- Short link under a lifting plate. It brings a jack's thrust into the plate's rib grid.
- One side: the flat face of a lengthwise rib, 60 mm deep. A cross rib of the same depth meets that rib's other face, in line with this part.
- Other side: a round boss, 110 in diameter and 32 deep, whose axis is 95 mm from the rib's face.
- Above: the underside of the plate, which is 12 mm thick. Weld seams already run along it at rib and boss.
- The boss's lower face is machined afterwards and must stay free.
- Thrust at the boss: 9.2 kN, or 18.3 kN if the jack on the other side bears nothing.
- Needed: 480 a year, four for each plate.

The gap between rib and boss is 95 − 55 = 40 mm, so this is a small plate, laser-cut from 10 mm S355.

Its depth follows its neighbours. It starts at the rib's full 60 mm and slopes to 30 at the boss. The boss is 32 deep, so 2 mm stay free for the facing cut on its lower end.

The two corners at the plate are clipped by 8 mm. There the seams of rib and boss pass, and the part would otherwise sit on them.

The end at the boss is the weakest section: 22 mm by 10. If it bore the whole 18.3 kN alone, the shear stress would be 83 MPa. In fact the plate above takes a share.

Bending asks more of this end. The thrust acts at the boss's axis, 55 mm away, which makes 1.0 kN m. Alone, the 22 by 10 section would see 1,250 MPa and yield, so it needs the plate, which is welded to the same boss. The plate is much the wider, so the two bend roughly about its middle, 25 mm above the section's. About that line the section's second moment of area is 146,000 mm⁴, and its lower edge, 36 mm down, sees 248 MPa. With the whole shear added, the equivalent stress is 287 MPa, against a yield strength of 355.

CAD program (build123d, mm):

```python
"""Jack rib, drawn lying flat: x runs from the lengthwise rib's face to the boss, y down from the plate's underside."""

from build123d import *

JACK_X = 415
HEAD_D = 110
HEAD_T = 32
RIB_T = 10
RIB_H = 60
RIB_X = (315, 495)


def level(z):
    return Plane.XY.offset(z)


def outline(*corners):
    """A polygon; a corner (x, y, r) is rounded."""
    with BuildSketch() as sketch:
        Polygon(*[c[:2] for c in corners], align=None)
        for x, y, r in (c for c in corners if len(c) == 3):
            fillet(sketch.vertices().sort_by_distance((x, y, 0))[0], r)
    face = sketch.face()
    return face if face.normal_at().Z > 0 else -face


def sweep_z(section, z0, z1, mode=Mode.ADD):
    extrude(level(z0) * section, z1 - z0, dir=(0, 0, 1), mode=mode)


with BuildPart() as rib:  # carries a cross rib on from the long rib to the jack's boss
    x = JACK_X - HEAD_D / 2 - RIB_X[0] - RIB_T / 2
    sweep_z(outline((0, 8), (8, 0), (x - 8, 0), (x, 8), (x, HEAD_T - 2), (0, RIB_H)), 0, RIB_T)

result = rib.part
```
